Below the door of a classroom storage trolley, the front needs a closing panel that also ties the two side walls together near the floor. The walls' inner faces are 547 mm apart. Each has two 4.5 mm holes, 18 mm behind its front edge and 125 and 205 mm above the floor. The panel has to sit between the walls' front returns, which end 1.5 mm behind that edge, and the floor tray, which starts 30 mm behind it. In height it has from 100 mm, where the castor bars lie, up to the door's lower edge at 230 mm. A marker plate of 230 × 120 mm is glued to its front. It gets kicked and mopped; 120 are needed a year.

The panel must fill a gap, take screws from the side and resist feet. A flat sheet would offer the side screws nothing to bite, so I fold a shallow tray from 1.5 mm DC01.

It is 547 mm wide and 128 mm high, from 100 to 228 mm above the floor, which leaves 2 mm under the door. All four edges turn back 26 mm. The side flanges lie flat on the walls and carry 3.2 mm pilot holes for 4.2 mm tapping screws. The top and bottom flanges stiffen the long face. With the face 3 mm behind the walls' front edge, the flanges end at 29 mm, 1 mm short of the floor tray.

Two flanges meet at each corner, so the blank has a 1 mm radius relief there. The blank is laser-cut, brushed to break its edges, bent and powder-coated. The front face stays free of holes for the marker plate.

The part in FreeCAD (millimetres):

```python
"""Apron. The origin is the middle of its front face; +z points back into the trolley, and +y down to the floor."""

import math
import FreeCAD as App
import Part
from FreeCAD import Vector

X, Y, Z = Vector(1, 0, 0), Vector(0, 1, 0), Vector(0, 0, 1)
EDGE_BREAK = 0.3  # brushed onto the cut edges of panels, which are too large to tumble
CORNER_RELIEF = 1  # radius in the blank between two flanges
PILOT = {4.2: 3.2, 4.8: 3.7}  # for tapping screws


def panel(length, width, t, height, relief):
    """Sheet on z = 0 with flanges folded up to this height on all four sides; sizes are over the outside, and the inner radius is t. relief rounds out each corner where two flanges meet."""
    x0, x1 = -length / 2 + 2 * t, length / 2 - 2 * t
    y0, y1 = -width / 2 + 2 * t, width / 2 - 2 * t
    sheet = Part.makeBox(x1 - x0, y1 - y0, t, Vector(x0, y0, 0))
    sheet = sheet.cut([Part.makeCylinder(relief, 3 * t, Vector(x, y, -t)) for x in (x0, x1) for y in (y0, y1)])

    flanges = []
    c = math.sqrt(0.5)
    for root, end, out in (
        (Vector(x0, y0, 0), Vector(x0, y1, 0), -X),
        (Vector(x1, y1, 0), Vector(x1, y0, 0), X),
        (Vector(x1, y0, 0), Vector(x0, y0, 0), -Y),
        (Vector(x0, y1, 0), Vector(x1, y1, 0), Y),
    ):
        along = out.cross(Z)
        start = root + along * relief

        def at(u, v):
            return start + out * u + Z * v

        profile = Part.Wire([
            Part.Arc(at(0, 0), at(2 * t * c, 2 * t - 2 * t * c), at(2 * t, 2 * t)).toShape(),
            Part.LineSegment(at(2 * t, 2 * t), at(2 * t, height)).toShape(),
            Part.LineSegment(at(2 * t, height), at(t, height)).toShape(),
            Part.LineSegment(at(t, height), at(t, 2 * t)).toShape(),
            Part.Arc(at(t, 2 * t), at(t * c, 2 * t - t * c), at(0, t)).toShape(),
            Part.LineSegment(at(0, t), at(0, 0)).toShape(),
        ])
        flanges.append(Part.Face(profile).extrude(along * ((end - root).Length - 2 * relief)))
    return sheet.multiFuse(flanges).removeSplitter()


def break_edges(sheet, t, height, size):
    """Chamfers both edges of every cut that the sheet has so far."""
    # arcs at the reliefs and bend ends, then the rims and upright ends of the flanges
    edges = [
        e for e in sheet.Edges
        if isinstance(e.Curve, Part.Circle)
        or (e.Length > t + 0.01 and e.BoundBox.ZMax > height - 0.01)
    ]
    return sheet.makeChamfer(size, edges)


SHEET = 1.5
TROLLEY_W = 550
TROLLEY_FLOOR = 100
RIM = 26
APRON_TOP = 228
INSIDE_W = TROLLEY_W - 2 * SHEET
APRON_AT = App.Placement(Vector(0, 2 * SHEET, (TROLLEY_FLOOR + APRON_TOP) / 2), App.Rotation(X, -90))


def side_screws(spots):
    return [(Vector(side * TROLLEY_W / 2, y, z), X * side) for side in (-1, 1) for y, z in spots]


APRON_SCREWS = side_screws([(18, z) for z in (125, 205)])


def pilots(places, d, start):
    return [Part.makeCylinder(PILOT[d] / 2, 3, p - out * start, -out) for p, out in places]


apron = panel(INSIDE_W, APRON_TOP - TROLLEY_FLOOR, SHEET, RIM, CORNER_RELIEF)
apron = break_edges(apron, SHEET, RIM, EDGE_BREAK)
screws = [(APRON_AT.inverse().multVec(p), out) for p, out in APRON_SCREWS]
apron = apron.cut(pilots(screws, 4.2, SHEET))

result = apron
Part.show(result)
```
